Where one boom section slides out of another, a collar guides it, and this is the collar's side wall, the same left and right. Measure back from the mouth and up or down from the boom's axis. The carrying tube, 165 mm high, ends 70 mm back, and the wall is fixed to its side. A 25.4 mm roller pin passes through 38 mm back and 94 mm down, pressing on each wall with about 15 kN. Two 38 mm wear plugs pass through 40 mm back, 24 mm up and down. An outside cover keeps them in with six M8 screws at 16, 73 and 130 mm back, 42 mm up and down. A top plate rests on the wall's upper edge, 82.5 mm up. Under the tube a 12.7 mm plate lies between the two walls, from 80 mm back to their rear end, and is welded to them. We build 300 walls a year, for outdoor use.

One flat plate can hold the roller, the plugs and their cover in fixed relation, so the wall is laser-cut from 12.7 mm S355 and welded to the tube. It is 150 mm long: 70 mm beyond the tube for the roller and plugs, and 80 mm lapped on the tube's side.

The roller pin loads it most. In a 25.7 mm hole it bears with 15,000 / (25.4 × 12.7) = 46 MPa. The lower edge lies 32 mm below the pin's centre, which leaves 19 mm of steel under the hole and about 31 MPa in shear. Toward the back, where there is no pin, that edge slopes up.

The plug holes are 38.3 mm, so worn plugs pull straight out once the cover is off. The cover's M8 screws go into threads in the wall; 12.7 mm is over one and a half diameters, and no nuts are needed inside the collar.

The part in CadQuery (millimetres):

```python
"""Middle collar side. X runs forward along the boom, with the mouth at X = 1500; Y is up from the boom's axis, and Z is the plate's thickness."""

import cadquery as cq

SKIN = 1.9
T13 = 12.7
PIN_S = 25.4
CUT_PLAY = 0.3
RUN_PLAY = 0.1
SIDES = (-1, 1)  # below and above the boom's axis
MIDDLE, INNER = (114.3, 165.1), (95.25, 133.35)
MOUTH = 1500
COLLAR_BACK = 1350
COLLAR_REACH = 70  # beyond its tube
PLUG_D = 38
PLUG_BACK = 40
PLUG_SPREAD = 24
COVER_SCREW_SPREAD = 42
LONG_COVER = (-90, -33, 24)
ROLLER_D, ROLLER_BACK, ROLLER_RIM = 50.8, 38, 32
STRIP_T = SKIN

roller_at = (MOUTH - ROLLER_BACK, -(INNER[1] + ROLLER_D) / 2 - RUN_PLAY - STRIP_T)
back, mouth, top, low = COLLAR_BACK, MOUTH, MIDDLE[1] / 2, roller_at[1] - ROLLER_RIM

side = (
    cq.Workplane("XY")
    .polyline([(back, -top - T13), (mouth - COLLAR_REACH, low), (mouth, low), (mouth, top), (back, top)])
    .close()
    .extrude(T13)
    .edges("|Z")
    .fillet(1)
)
side = side.cut(cq.Workplane("XY").pushPoints([roller_at]).circle((PIN_S + CUT_PLAY) / 2).extrude(T13))

# Two wear plugs, and the screws of their cover.
x = mouth - PLUG_BACK
plugs = [(x, s * PLUG_SPREAD) for s in SIDES]
screws = [(x + along, s * COVER_SCREW_SPREAD) for along in LONG_COVER for s in SIDES]
side = side.cut(cq.Workplane("XY").pushPoints(plugs).circle((PLUG_D + CUT_PLAY) / 2).extrude(T13))
side = side.cut(cq.Workplane("XY").pushPoints(screws).circle(8 / 2).extrude(T13))

result = side
```
